- Carries a driven wheel's bearings on a suspension arm and centres the gearhead that drives it.
- Datum: the arm's outer face; depths run outward.
- Arm: six 4.5 mm holes on a 61 mm circle. M4 × 55 screws come from the wheel side, through this part and the 9.53 mm arm, into the gearhead's 8 mm flange.
- Gearhead: 51.95 mm diameter, reaching to 33 mm, with a 32 mm nose to 35 mm.
- Two 6004 bearings (42 × 12 mm) at 46 to 58 and 64 to 76 mm, put in from the arm side with the axle already in them. A DIN 472 ring for 42 mm keeps them in.
- Turning parts: a drum of 76 mm bore all round; a 26 mm hub nose that touches the outer bearing; a 44 mm hub body from 79.5 mm on.
- Load: 820 N radially at 61 mm, 146 N along the axle either way, and 41 N·m of tipping.
- Yearly need: 160.

Gearhead and axle must share one axis, so both fits belong in one turned piece of 6061. The bore gets smaller from the arm outward: 52 mm for the gearhead, then 42 mm for the bearings, then a 37 mm lip. Mounting face, both fits and ring groove are therefore cut in one chucking, and the bearings go in from that side.

The 2.5 mm lip stops the outer bearing at 76 mm, and the ring in its 1.85 mm groove holds the inner one at 46 mm. Axial push is taken either way. The lip ends at 78.5 mm, 1 mm clear of the hub body.

The barrel is 70 mm across, 3 mm clear of the drum all round. Its screw holes have 2.25 mm of wall on either side. It stops at 39 mm, where a 55 mm screw still gets 6.5 mm of thread in the gearhead. Beyond that a 52 mm nose leaves room for the screw heads. At the groove, bending of 820 N × 17 mm + 41 N·m makes under 10 MPa.

The model, in CadQuery:

```python
"""Bearing housing."""

import cadquery as cq

CLEAR = {2.5: 2.7, 3: 3.4, 4: 4.5, 5: 5.5, 6: 6.6}
LEAD = 0.5
ARM_Y = 130  # outer face
GEAR_D = 52
TIE_PCD = 61
TIES = 6
HOUSING_D = 70
BARREL_L, GEAR_BORE_L, NOSE_D, LIP_D, LIP_T = 39, 35, 52, 37, 2.5
B6004 = (20, 42, 12, 27)
BEARING_Y = 176
COLLAR_L = 6
HUB_Y = BEARING_Y + 2 * B6004[2] + COLLAR_L
CLIP = (44.5, 1.75, 1.85, 36.5)  # DIN 472 for 42: groove, thickness, groove width, inside


def turned(points):
    """A solid of revolution about z, through (diameter, z) points."""
    return (
        cq.Workplane("XZ")
        .polyline([(d / 2, z) for d, z in points])
        .close()
        .revolve(360, (0, 0, 0), (0, 1, 0))
    )


HOUSING_L = HUB_Y + LIP_T - ARM_Y
GROOVE_Z = BEARING_Y - ARM_Y - CLIP[2]

seat, end = B6004[1], HUB_Y - ARM_Y
housing = turned([
    (GEAR_D + 2 * LEAD, 0), (HOUSING_D, 0), (HOUSING_D, BARREL_L), (NOSE_D, BARREL_L), (NOSE_D, HOUSING_L - 1), (NOSE_D - 2, HOUSING_L),
    (LIP_D, HOUSING_L), (LIP_D, end), (seat, end), (seat, GROOVE_Z + CLIP[2]), (CLIP[0], GROOVE_Z + CLIP[2]), (CLIP[0], GROOVE_Z), (seat, GROOVE_Z),
    (seat, GEAR_BORE_L + 1), (seat + 2, GEAR_BORE_L), (GEAR_D, GEAR_BORE_L), (GEAR_D, LEAD),
])
tie_holes = (
    cq.Workplane("XY")
    .polarArray(TIE_PCD / 2, 30, 360, TIES)
    .circle(CLEAR[4] / 2)
    .extrude(HOUSING_L)
)

result = housing.cut(tie_holes)
```
